At the front of a screw-driven slide, a 67 mm wide cover profile butts against a 12 mm thick end plate, their tops level. This part bridges that joint and keeps the cover's end from lifting. Taking the joint as zero and the tops as height zero, the end plate has two M3 threads 6 mm in front of the joint, 24 mm either side of the middle. A moving plate passes over the cover with its underside at 2 mm; it meets its buffers 13.5 mm behind the joint, and in a crash it comes 11 mm nearer. Its supports then run beside the cover, from 34.5 mm off the middle outwards. Oil and dust are usual; 400 are needed a year.

Height is the tight limit: in a crash the moving plate passes over the strip's rear 11.5 mm, with its underside 2 mm above the cover. A flat 1.5 mm strip leaves 0.5 mm under it. I use 304 stainless, laser-cut and tumbled, because it needs no coat to add thickness or chip.

The strip is as wide as the cover, 67 mm, so its edges stay 1 mm inside the moving supports even in a crash. It reaches 14 mm over the cover and 11 mm over the end plate.

Both screws stand in the end plate. Their button heads rise above the 2 mm limit, but they end about 3 mm in front of the joint, where the moving plate never comes: after a crash it is still 2.5 mm behind. The corners have 3 mm radii.

The part in CadQuery (millimetres):

```python
"""Cover clamp. Origin at the joint, in the middle of the width, but 73 below the tops of cover and end plate; y runs to the rear, over the cover."""

import cadquery as cq

CLEARANCE = {3: 3.4, 4: 4.5, 5: 5.5, 6: 6.6, 8: 9}
THIN_SHEET = 1.5
END_T = 12
Y_MODULE_HEIGHT = 73
Y_COVER_W = 67
CLAMP_SCREWS = [(-24, -END_T / 2), (24, -END_T / 2)]


def make_cover_clamp():
    z = Y_MODULE_HEIGHT
    front, rear = 1 - END_T, 14
    return (
        cq.Workplane("XY", origin=(0, 0, z))
        .center(0, (front + rear) / 2)
        .rect(Y_COVER_W, rear - front)
        .extrude(THIN_SHEET)
        .edges("|Z")
        .fillet(3)
        .cut(
            cq.Workplane("XY", origin=(0, 0, z))
            .pushPoints(CLAMP_SCREWS)
            .circle(CLEARANCE[3] / 2)
            .extrude(THIN_SHEET)
        )
    )


result = make_cover_clamp()
```
